This is the right armrest of a reclining chair. It links the back to a post, and swings as the back moves. Datum: the rear pivot's axis, x forward, z up, depth inward from the outer face.

- Rear pivot: 12 mm axle. A boss 58 mm across begins at 23.75 mm depth.
- Front pivot at (330, -45): 10 mm pin. The post's rounded end, radius 29, begins at 20 mm depth.
- A 2 mm metal cover, 30 wide, is screwed into the top; its underside runs through (71, 28), (101, 26.5), (152, 19), (225, 14) and (283, 3).
- A 1 mm trim plate is screwed to the outer face round the rear pivot.
- A 1 mm metal band, 17.9 wide, is glued over the top and down the outer face, ahead of the cover; its underside on top runs from (288, 1.5) to (305, -4).

A forearm needs at least 40 mm of width. The rider may press down with 500 N midway. Indoors, ten a year.

Ten curved armrests a year don't pay for a mould, so this one is printed in PETG. It lies on its outer face: the layers then run along the arm, and the rider's push bends it within the layers instead of peeling them apart. It is turned diagonally to fit the bed.

The arm is 42.75 mm wide. At mid-span about 20 mm of height remains under the cover. 500 N there makes 41 N m. Printed solid, and less its chamfers and rounded edges, the section has about 2,700 mm³, so that is 15 MPa, modest for PETG.

Both ends are cut back from the inside, to 23.5 mm at the rear and 19.75 at the front. This leaves 0.25 mm to boss and post. The front cut has a radius of 37 mm, so the post's end can swing in it.

The pivot holes are 12.3 and 10.3 mm. A stepped seat follows the cover's facets, and 2.7 mm holes take tapping screws. The bed edge is chamfered 2.5 mm, which prints cleanly; the inner edge is rounded 5 mm.

CAD program (build123d, mm):

```python
"""Right arm, its outer face on z = 0 and depth along z. The profile is drawn with x forward, y up and the rear pivot at (-177, 705); it is then turned 45 degrees about the origin and mirrored in y."""

import math
from collections import namedtuple
from functools import cache
from build123d import *

PIN_D = 10
ELBOW = (153, 660)
ARM_PIVOT = (-177, 705)
POST_Y, POST_T, POST_R, ARM_PLAY = 270, 24.5, 29, 0.25
ARM_IN, ARM_OUT, ARM_R, BOSS_OUT = 272, 314.75, 29, 291
ARM_TOP = [(-130, 734), (-83, 733), (-25, 725), (48, 720), (108, 708)]
ARM_UNDER = [(-112, 690), (-30, 703), (48, 698), (98, 685)]
ARM_LAID = 45  # the arm is drawn across the printer's bed
ARM_COVER = [(-106, 733), (-76, 731.5), (-25, 724), (48, 719), (106, 708)]
ARM_COVER_W = 30
ARM_COVER_SCREW_X = (-94, 12, 96)
ARM_SEAM, ARM_SEAM_W = [(-25, 719), (48, 714), (106, 703)], 1  # along the outer face; as deep as wide
ARM_BAND = [(111, 706.5), (128, 701)]
AXLE_D = 12
POD_AT = (36, 709)
POD_LEAN = 6
POD_EAR_X = 44
PITCH = {3: 0.5, 4: 0.7, 5: 0.8, 6: 1, 8: 1.25, 10: 1.5, 12: 1.5, 16: 1}
Z = Vector(0, 0, 1)
BASE = (Align.CENTER, Align.CENTER, Align.MIN)
BOTH = (-1, 1)
Bore = namedtuple("Bore", "at along d depth kind sink blind", defaults=("drill", 0, False))


def toward(point, direction):
    """A place whose z axis runs along direction."""
    return Plane(origin=point, z_dir=direction).location


def polar(radius, angle):
    return Vector(radius * math.cos(math.radians(angle)), radius * math.sin(math.radians(angle)))


def outline(points, radius=0):
    """A face through these corners, which are rounded."""
    with BuildSketch() as sketch:
        points = [Vector(p) for p in points]
        turn = sum(a.cross(b).Z for a, b in zip(points, points[1:] + points[:1]))
        Polygon(*(points if turn > 0 else points[::-1]), align=None)
        if radius:
            fillet(sketch.vertices(), radius)
    return sketch.sketch


def corners(shape):
    """The vertices of a sketch at which its edges are not tangent."""
    found = []
    for vertex in shape.vertices():
        ways = [e.tangent_at(t) for e in shape.edges() for t in (0, 1) if (e.position_at(t) - Vector(vertex)).length < 1e-4]
        if len(ways) == 2 and ways[0].cross(ways[1]).length > 0.03:
            found.append(vertex)
    return found


def drills(holes):
    """What a list of holes takes away. A blind thread's core hole runs three pitches further."""
    cuts = []
    for hole in holes:
        r, depth = hole.d / 2, hole.depth
        lead = 0 if hole.kind == "blind tap" else 1
        profile = [(0, -lead), (r, -lead), (r, depth)]
        if hole.sink:
            profile[:2] = [(0, -1), (hole.sink / 2, -1), (hole.sink / 2, 0), (r, hole.sink / 2 - r)]
        if hole.kind == "blind tap":
            core, end = r - PITCH[hole.d] / 2, depth + 3 * PITCH[hole.d]
            profile += [(core, depth), (core, end), (0, end + 0.6 * core)]
        else:
            profile += [(0, depth + 0.6 * r * hole.blind)]
        cuts.append(toward(hole.at, hole.along) * turned(tuple(profile)))
    return cuts


@cache
def turned(profile):
    """A profile of (radius, z), revolved about z."""
    with BuildPart() as part:
        with BuildSketch(Plane.XZ):
            add(outline(profile))
        revolve(axis=Axis.Z)
    return part.part


def down(points, top, d, kind="drill", depth=None):
    """Holes from a piece's top face."""
    return [Bore((p[0], p[1], top), -Z, d, depth or top, kind) for p in map(tuple, points)]


POD_ARM_SCREWS = [tuple(Vector(POD_AT) + polar(s * POD_EAR_X, -POD_LEAN))[:2] for s in BOTH]
ARM_TRIM_SCREWS = [tuple(Vector(ARM_PIVOT) + polar(19, angle))[:2] for angle in range(30, 360, 60)] + [(-52, 714)]


def on_facet(line, x):
    """The point of a line of facets (x, z) at x, and the way that it runs there."""
    a, b = next((Vector(a), Vector(b)) for a, b in zip(line, line[1:]) if x <= b[0])
    return a + (b - a) * ((x - a.X) / (b.X - a.X)), (b - a).normalized()


def seat_for(line):
    """All that lies above a line of facets, with a little room at its ends."""
    ends = [on_facet(line, line[k][0]) for k in (0, -1)]
    (a, u), (b, v) = [(p + along * (0.3 * s), along) for (p, along), s in zip(ends, BOTH)]
    return outline([a, *line[1:-1], b, b + Z.cross(v) * 30, a + Z.cross(u) * 30])


side = -1

rear, front, wide, laid = Vector(ARM_PIVOT), Vector(ELBOW), ARM_OUT - ARM_IN, Rot(0, 0, ARM_LAID)
with BuildPart() as part:
    with BuildSketch(laid) as profile:
        with BuildLine():
            top = Spline(rear + polar(ARM_R - 0.5, 80), *ARM_TOP, front + polar(POST_R - 0.5, 48))
            under = Spline(rear + polar(ARM_R - 0.5, -72), *ARM_UNDER, front + polar(POST_R - 0.5, 165))
            Line(top @ 0, under @ 0)
            Line(top @ 1, under @ 1)
        make_face()
        with Locations(rear):
            Circle(ARM_R)
        with Locations(front):
            Circle(POST_R)
        fillet(corners(profile.sketch_local), 8)
    extrude(amount=wide, dir=Z)
    chamfer(part.edges().group_by(Axis.Z)[0], 2.5)
    fillet(part.edges().group_by(Axis.Z)[-1], 5)
    for place, radius, level in ((rear, ARM_R + 2, ARM_OUT - BOSS_OUT - ARM_PLAY), (front, POST_R + 8, ARM_OUT - POST_Y - POST_T - 2 * ARM_PLAY)):
        with Locations(laid * Pos(place + Z * level)):
            Cylinder(radius, wide, align=BASE, mode=Mode.SUBTRACT)
    for line, width in ((ARM_COVER, ARM_COVER_W + 0.6), (ARM_BAND, wide)):
        extrude(laid * Pos(0, 0, wide / 2) * seat_for(line), width / 2, both=True, mode=Mode.SUBTRACT)
    extrude(laid * outline(ARM_SEAM + [(x, z + ARM_SEAM_W) for x, z in ARM_SEAM[::-1]]), ARM_SEAM_W, dir=Z, mode=Mode.SUBTRACT)
    holes = down([rear], wide, AXLE_D + 0.3) + down([front], wide, PIN_D + 0.3) + [Bore((*p, 0), Z, 2.7, 11) for p in ARM_TRIM_SCREWS]
    holes += [Bore((*p, 0), Z, 3.2, 16) for p in POD_ARM_SCREWS if side > 0]
    holes += [Bore(p + Z * wide / 2, along.cross(Z), 2.7, 10) for p, along in (on_facet(ARM_COVER, x) for x in ARM_COVER_SCREW_X)]
    add([laid * hole for hole in drills(holes)], mode=Mode.SUBTRACT)

result = part.part if side > 0 else mirror(part.part, Plane.XZ)
```
